- Housing of a laser interferometer head; 150 a year.
- Datum: head centre on the steel base plate; x forward, z up. Room 170 x 110 x 38.
- Plate: M4x30 screws at (-52, 0), (43.5, ±41), entering 4.5.
- Beams: y ±10.5, z 21, through front rings 7.95 x 1.5.
- Optics bench: x -34 to 41, y -41 to 37, seat z 9; M3 at (-12, 1), (25, -31), (23, 25).
- Exit plate 34 x 12 x 2 on 0.5 tape, at x 46, turned 2°.
- Steering block 19.6 x 63 x 18.5: centre x 60.5, seat z 12; M3 at (61.5, ±27.5). Side keys at x 56.5 and 66.5, z 21.
- Lid 142.4 x 92.4 x 2, M2 at (±66, ±41); gasket 2 wide, squeezed to 1.
- Leads: 8 mm necks at y ±21, z 21, laid in from above, 100 N; clamps 19.8 wide, M2.5 at x -68.5, 6.5 either side.
- Earth screw M2.5: (-46, -27.5).
- 15 to 30 °C, isopropanol.

The body must stay true on a steel plate and survive wiping, so it is stainless 304, milled from a block and stress-relieved before finishing. No coating can chip.

It is 145 x 95 x 33 mm. Three 10 mm feet, 1 mm high and lapped, stand directly under the M4 screws. Each screw presses through a solid column, so the 8 mm floor is not bent.

The optics chamber and the steering well are separate pockets with an inner wall between them, since dust can enter the well through the key holes. The wall's rear face is cut 2° askew for the exit plate, which stands on a sill. Pocket corners of 6 and 9 mm radius let a stout cutter reach the floor, 24 mm down.

The rear wall is 8 mm thick. Its entries are half bores that open upwards, so a finished lead drops in. A 2 mm rebate inside a 1 mm rim takes the lid flush. The front ports keep a 0.5 mm shoulder behind their rings.

CAD program (build123d, mm):

```python
"""Body. Its z counts from the tips of the M4 screws, 4.5 below the plate's face, which is the brief's datum."""

from math import radians, tan
from build123d import *

CLEAR = {2: 2.4, 2.5: 2.9, 3: 3.4, 4: 4.5}
CORE = {2: 1.6, 2.5: 2.05, 3: 2.5}
CBORE = {2.5: 5, 4: 8}
TAP_DEPTH, CORE_DEPTH = 5.5, 6.4  # blind threads are full for 4 or more behind the tap's lead; screws enter 3 to 3.5
EDGE = 0.3
MOUNTS = [(-52, 0), (43.5, -41), (43.5, 41)]
BASE_Z = 4.5  # the screws reach so far into the steel plate
MOUNT_SEAT_Z = BASE_Z + 25.5
FOOT_D, FOOT_H = 10, 1  # lapped feet
BEAM_GAP, BEAM_Z = 21, BASE_Z + 21
BEAM_Y = BEAM_GAP / 2
BEAM_YS = (-BEAM_Y, BEAM_Y)  # reference, measuring
APERTURE = 7  # clear way inside the head
GHOST_TILT = 2  # the exit plate leans, so that its reflections stay out of the signal
LENGTH, WIDTH, HEIGHT, CORNER = 145, 95, 33, 10
FRONT, REAR, SIDE = LENGTH / 2, -LENGTH / 2, WIDTH / 2
RIM = 1
LID_T = 2
TOP_Z = BASE_Z + HEIGHT
LEDGE_Z = TOP_Z - LID_T
LID_SCREWS = [(x, y) for x in (-66, 66) for y in (-41, 41)]
PORT_D = 8
FRONT_WALL = 2
RING_L = 1.5
KEY_HOLE = 4
FLOOR_Z, POCKET_R, REAR_R = BASE_Z + 9, 6, 9
REAR_WALL, SIDE_WALL, INNER_WALL_X = 8, 5, 46
BEVEL, BOSS_R = 15, 7.5
GASKET_W = 2
GASKET_Z = LEDGE_Z - 1
EARTH = (-46, -27.5)
WINDOW_H = 12
WINDOW_T = 2
TAPE_T = 0.5
SILL_W, SILL_Z = WINDOW_T + TAPE_T, BEAM_Z - WINDOW_H / 2
CELL = 10  # half the steering well's length along the beam
WELL_X, WELL_W, WELL_Z = FRONT - FRONT_WALL - CELL, 76, BASE_Z + 12
HOLDER_XS = (WELL_X - CELL / 2, WELL_X + CELL / 2)
LOCK_AT = 1
LOCK_XS = [x + LOCK_AT for x in HOLDER_XS]
BLOCK_SCREWS = [(LOCK_AT, -27.5), (LOCK_AT, 27.5)]
BENCH_SCREWS = [(-12, 1), (25, -31), (23, 25)]
ENTRY_Y, ENTRY_W, ENTRY_D = 21, 20, 8
ENTRY_YS = (-ENTRY_Y, ENTRY_Y)  # signal cable, fibre
CLAMP_SCREWS = [(REAR_WALL / 2, -6.5), (REAR_WALL / 2, 6.5)]
ON_FLOOR = (Align.CENTER, Align.CENTER, Align.MIN)
HANGING = (Align.CENTER, Align.CENTER, Align.MAX)


def placed(points, x, y, z):
    return [(x + u, y + v, z) for u, v in points]


def clamp_screws(z):
    return [p for y in ENTRY_YS for p in placed(CLAMP_SCREWS, REAR, y, z)]


def body_threads():
    return [(2, placed(LID_SCREWS, 0, 0, LEDGE_Z)), (2.5, clamp_screws(BEAM_Z)),
            (2.5, [(*EARTH, FLOOR_Z)]), (3, placed(BENCH_SCREWS, 0, 0, FLOOR_Z)), (3, placed(BLOCK_SCREWS, WELL_X, 0, WELL_Z))]


def chamber_plan(front=INNER_WALL_X, margin=0):
    """The optics chamber leaves metal round the mounting and lid screws; its front wall stands askew for the exit plate."""
    rear, y = REAR + REAR_WALL, SIDE - SIDE_WALL
    skew = (y - BEVEL) * tan(radians(GHOST_TILT))
    with BuildSketch(mode=Mode.PRIVATE) as plan:
        Polygon((rear, -y), (front - BEVEL, -y), (front + skew, BEVEL - y), (front - skew, y - BEVEL), (front - BEVEL, y), (rear, y), align=None)
        SlotCenterPoint((REAR, 0), MOUNTS[0], 2 * BOSS_R, mode=Mode.SUBTRACT)
        fillet([v for v in plan.vertices() if v.X > 0 or v.X < rear + 1 and abs(v.Y) < ENTRY_Y], POCKET_R)
        fillet([v for v in plan.vertices() if v.X < rear + 1 and abs(v.Y) > ENTRY_Y], REAR_R)
        if margin:
            offset(amount=margin)
    return plan.sketch


with BuildPart() as body:
    with BuildSketch(Plane.XY.offset(BASE_Z + FOOT_H)):
        RectangleRounded(LENGTH, WIDTH, CORNER)
    extrude(amount=HEIGHT - FOOT_H)
    chamfer(body.edges().filter_by(Plane.XY), EDGE)
    with Locations(*placed(MOUNTS, 0, 0, BASE_Z)):
        Cylinder(FOOT_D / 2, FOOT_H, align=ON_FLOOR)
    # Lid rebate, gasket seat, optics chamber above and below its sill, steering well
    with BuildSketch(Plane.XY.offset(LEDGE_Z)):
        RectangleRounded(LENGTH - 2 * RIM, WIDTH - 2 * RIM, CORNER - RIM)
    for z, plan in ((GASKET_Z, chamber_plan(margin=GASKET_W)), (SILL_Z, chamber_plan()), (FLOOR_Z, chamber_plan(INNER_WALL_X - SILL_W))):
        with BuildSketch(Plane.XY.offset(z)):
            add(plan)
    with BuildSketch(Plane((WELL_X, 0, WELL_Z))):
        RectangleRounded(2 * CELL, WELL_W, POCKET_R)
    extrude(amount=HEIGHT, mode=Mode.SUBTRACT)
    # Rear entries, split at the height of the leads
    with BuildSketch(Plane.YZ.offset(REAR)):
        with Locations(*[(y, BEAM_Z) for y in ENTRY_YS]):
            Rectangle(ENTRY_W, HEIGHT, align=(Align.CENTER, Align.MIN))
            Circle(ENTRY_D / 2)
    extrude(amount=REAR_WALL + 1, mode=Mode.SUBTRACT)
    # Ports with a shoulder for their rings, in line with the apertures of the inner wall
    with Locations(*[Location((FRONT, y, BEAM_Z), (0, 90, 0)) for y in BEAM_YS]):
        CounterBoreHole(APERTURE / 2, PORT_D / 2, RING_L, FRONT - INNER_WALL_X + 1)
    # Key holes to the lock screws
    with Locations(*[Location((x, 0, BEAM_Z), (90, 0, 0)) for x in LOCK_XS]):
        Cylinder(KEY_HOLE / 2, WIDTH, mode=Mode.SUBTRACT)
    with Locations(*placed(MOUNTS, 0, 0, LEDGE_Z)):
        CounterBoreHole(CLEAR[4] / 2, CBORE[4] / 2, LEDGE_Z - MOUNT_SEAT_Z)
    for d, places in body_threads():
        with Locations(*places):
            Cylinder(d / 2, TAP_DEPTH, align=HANGING, mode=Mode.SUBTRACT)
            Cylinder(CORE[d] / 2, CORE_DEPTH, align=HANGING, mode=Mode.SUBTRACT)

result = body.part
```
